- Brings one mains phase from its cable down to the main breaker: 415 V, up to 680 A, cooled by still air.
- Datum: the breaker's terminal bolt, M12, on a pad 40 mm wide. Heights are upward from it.
- The bar passes a roof slot of 44 x 11 mm from 150 to 165 mm, then the window of a current transformer up to 205 mm.
- The cable's lug comes from above and has two M12 bolts, 40 mm apart. The cable gland is at about 640 mm, and the stiff cable needs 200 mm below it.
- On two of the phases a fused tap with an M6 stud, for control power, sits at 90 mm.
- Neighbouring phases are 70 mm away, centre to centre.
- 180 a year.

Still air allows about 2 A/mm². A 40 x 10 mm bar has 400 mm², so 680 A makes 1.7 A/mm², and 2.0 beside the M6 hole. It passes the roof slot with 2 mm at each edge and leaves 30 mm of air to the next phase.

The path is straight, so the bar is too: sawn from flat copper, 445 mm long and drilled. The lower end has a 13.5 mm hole for the breaker's M12 bolt. The upper end stands 425 mm above it, clear of the transformer, with two more 13.5 mm holes at 365 and 405 mm for the lug. That leaves about 215 mm for the cable under its gland.

The tap's stud screws into an M6 thread, so it needs no nut behind. All three phases get it, so there is one part to make.

The part in build123d (millimetres):

```python
"""Incoming bar, drawn lying flat. The origin is the breaker's bolt, on the pad's face; heights run along y.
BREAKER_Z, PALM_TOP and LINE_TAP_Z are measured from the floor."""

from build123d import *

BAR_T = 10
AC_W = 40
BAR_HOLE = 13.5
BREAKER_Z = 1560
BREAKER_PAD = 165
PALM_TOP = 2150
LINE_TAP_Z = 1815
CUT, THROUGH, ORIGIN = Mode.SUBTRACT, 4000, [(0, 0)]


def ends(span):
    return span if isinstance(span, tuple) else (-span / 2, span / 2)


def slab(size, span, at=ORIGIN, r=0, plane=Plane.XY, mode=Mode.ADD):
    """Extrudes a rectangle, with corners of radius r, at each spot."""
    low, high = ends(span)
    with BuildSketch(plane.offset(low)) as sketch:
        with Locations(*at):
            RectangleRounded(size[0], size[1], r) if r else Rectangle(size[0], size[1])
    extrude(sketch.sketch, high - low, dir=plane.z_dir, mode=mode)


def disc(d, span, at=ORIGIN, plane=Plane.XY, mode=Mode.ADD):
    low, high = ends(span)
    with BuildSketch(plane.offset(low)) as sketch:
        with Locations(*at):
            Circle(d / 2)
    extrude(sketch.sketch, high - low, dir=plane.z_dir, mode=mode)


def holes(d, at=ORIGIN, span=THROUGH, plane=Plane.XY):
    disc(d, span, at, plane, CUT)


def roof_palm(foot_z, foot_hole):
    """Rises into the roof box, where a cable's lug is bolted on."""
    top = PALM_TOP - foot_z
    with BuildPart() as piece:
        slab((AC_W, top + AC_W / 2), (0, BAR_T), [(0, (top - AC_W / 2) / 2)])
        holes(foot_hole)
        holes(BAR_HOLE, [(0, top - 20), (0, top - 60)])
    return piece.part


with BuildPart() as piece:
    add(roof_palm(BREAKER_Z + BREAKER_PAD, BAR_HOLE))
    holes(6, [(0, LINE_TAP_Z - BREAKER_Z - BREAKER_PAD)])  # M6

result = piece.part
```
